- Side wall of the closed housing round a wheel's steering drive. It also carries the drive's deck from the surrounding cage.
- Datum: steering axis x = 0, ground z = 0.
- The housing's ends have their outer faces at x = -258 and 174, with M5 screws 11 mm in from each, at z = 620 and 715.
- The floor's upright flange starts at z = 599, with M5 screws at z = 608, x = -212, -97, 0 and 92. The lid's eaves come down to z = 826.
- Deck: M6 screws at z = 651, x = -106, 0 and 106. A 220 mm ledge on this wall, with its top at z = 667, bears on the deck.
- Two 38 mm wide supports from the cage meet the outside at x = -149.5 and 56.5, from z = 745 to 821.
- Load from a gripping tyre: 6 kN vertical and 0.8 kN sideways. Mud and rain.
- 480 a year.

This wall does two jobs, so it is heavier than the rest of the housing: 2.28 mm mild steel, laser-cut and flat, welded to the cage's supports.

The vertical 6 kN runs in the plate's own plane and is easy. The sideways 0.8 kN is what counts, because it bends the free strip between ledge and supports, 78 mm high. Held at both edges, a strip 220 mm wide sees 0.8 kN × 39 mm / 191 mm³ = 163 MPa. The supports hold only part of that width, while the screwed-on ends also brace the box, so the wall needs a load test.

The outline is a plain rectangle, 432 by 228 mm, from the ends' outer faces and from the floor's bend up to the eaves. It carries eight 5.5 mm holes for floor and ends and three 6.6 mm ones for the deck. All are clearance holes, so the threads sit in the parts that come off or in the thick deck, and the welded wall never has to be retapped.

CAD program (CadQuery, mm):

```python
"""Side plate, drawn lying flat: x from the steering axis, y the height above ground (the brief's z), thickness centred on z = 0."""

import cadquery as cq

GAUGE_13 = 2.28
PLATE_13 = 12.7
CLEAR = {3: 3.4, 4: 4.5, 5: 5.5, 6: 6.6, 8: 9}
HOUSING_X = (-258, 174)
SIDE_Z = (598, 826)
FLOOR_SCREW_X = (-212, -97, 0, 92)
FLOOR_SCREW_Z = 608
END_SCREW_IN = 11
END_SCREW_Z = (620, 715)
DECK_Z = 645
DECK_SIDE_X = (-106, 0, 106)
END_SCREW_X = (HOUSING_X[0] + END_SCREW_IN, HOUSING_X[1] - END_SCREW_IN)
FLOOR_SCREWS = [(x, FLOOR_SCREW_Z) for x in FLOOR_SCREW_X]
END_SCREWS = [(x, z) for x in END_SCREW_X for z in END_SCREW_Z]
DECK_SCREWS = [(x, DECK_Z + PLATE_13 / 2) for x in DECK_SIDE_X]

plate = (
    cq.Workplane("XY")
    .box(HOUSING_X[1] - HOUSING_X[0], SIDE_Z[1] - SIDE_Z[0], GAUGE_13)
    .edges("|Z")
    .fillet(1.5)
    .translate((sum(HOUSING_X) / 2, sum(SIDE_Z) / 2, 0))
)
floor_and_end_holes = (
    cq.Workplane("XY")
    .pushPoints(FLOOR_SCREWS + END_SCREWS)
    .circle(CLEAR[5] / 2)
    .extrude(GAUGE_13, both=True)
)
deck_holes = (
    cq.Workplane("XY")
    .pushPoints(DECK_SCREWS)
    .circle(CLEAR[6] / 2)
    .extrude(GAUGE_13, both=True)
)

result = plate.cut(floor_and_end_holes).cut(deck_holes)
```
